Two of these throw a jewellery drawer forward when its latch is released; we need 80 a year.

Take the inner face of the case's mahogany back as datum, and the drawer's middle. Latched, the drawer's flat rear stands 10 mm in front of the back. It is 279 mm wide and 33 mm high. A button rod runs in a channel 4 mm to each side of the middle. A catch plate on the drawer stands 2.5 mm proud, out to 15 mm from the middle.

Drawer and contents weigh up to 0.85 kg. To go 90 mm at a friction of 0.3 they need 0.225 J, so aim for 0.11 J from each spring. It stays loaded for months at a time, in rooms that may be damp.

With only 10 mm of depth but over 130 mm of length on each side, a leaf suits better than a coil. It is a strip of spring steel 16 x 0.8 mm, laser-cut, bent, blackened and then oiled against rust, as blackening alone keeps out little damp.

A flat root 30 mm long takes two screws in 3.2 mm holes. From there the leaf rises for 87.5 mm and reaches the drawer at 10 mm. Its tip is bent back by 30 degrees, so a smooth crest slides on the wood instead of an edge. The root starts 10 mm from the middle, clear of the rod's channel.

The leaf is formed 12 degrees further open than it sits, about 18 mm at the crest. Its force when latched is 3 x 205,000 x 0.683 x 18 / 87.5³ = 11 N, and it stores about 0.10 J. That is a little short of the aim, so a fully loaded drawer stops before 90 mm. Stress at the root is about 580 MPa, which hardened spring steel can hold.

So the first bend must be made 20 degrees, not 18. The crest then gives about 21 mm and the force is 13 N, so each spring stores 13 x 0.021 / 2 = 0.14 J. Stress rises to about 670 MPa, which the steel still holds, and the latched shape stays as drawn.

The part in OpenSCAD (millimetres):

```openscad
// Ejector spring, drawn as it sits latched; it must be made with a first bend of 20 degrees instead of 6.
//
// The back's inner face is z = 0, the drawer lies toward +z, and x = 0 is 10 mm from the drawer's middle.

$fn = 96;
eps = 0.01;

CLEAR_D = 3.2;
ROOT_SCREWS = [6, 21];
EJECTOR_ROOT = 30;
EJECTOR = [16, 0.8, [[EJECTOR_ROOT, 6, 4], [87.5, -30, 4], [6, 0, 0]]];

width = EJECTOR[0];
thickness = EJECTOR[1];
runs = EJECTOR[2];

// Points along the strip at height h in its thickness, from run i on, which starts at [x, z] in direction a.
function side(t, runs, h, i = 0, x = 0, z = 0, a = 0) =
    i == len(runs) ? [] :
    let (
        length = runs[i][0],
        angle = runs[i][1],
        radius = runs[i][2],
        r = angle > 0 ? radius + t : -radius,
        cx = x + length * cos(a) - r * sin(a),
        cz = z + length * sin(a) + r * cos(a),
        steps = ceil(abs(angle) / 360 * $fn),
        end = a + angle
    )
    concat(
        i == 0 ? [[0, h]] : [],
        [for (j = [0:steps])
            let (b = a + angle * j / max(steps, 1))
            [cx + (r - h) * sin(b), cz - (r - h) * cos(b)]],
        side(t, runs, h, i + 1, cx + r * sin(end), cz - r * cos(end), end)
    );

// A strip that starts along +x on z = 0; positive bends turn up.
module bent(width, t, runs) {
    lower = side(t, runs, 0);
    upper = side(t, runs, t);
    rotate([90, 0, 0])
        linear_extrude(height = width, center = true)
            polygon(concat(lower, [for (i = [len(upper) - 1:-1:0]) upper[i]]));
}

module spring() {
    difference() {
        bent(width, thickness, runs);
        for (x = ROOT_SCREWS)
            translate([x, 0, -eps])
                cylinder(d = CLEAR_D, h = thickness + 2 * eps);
    }
}

spring();
```
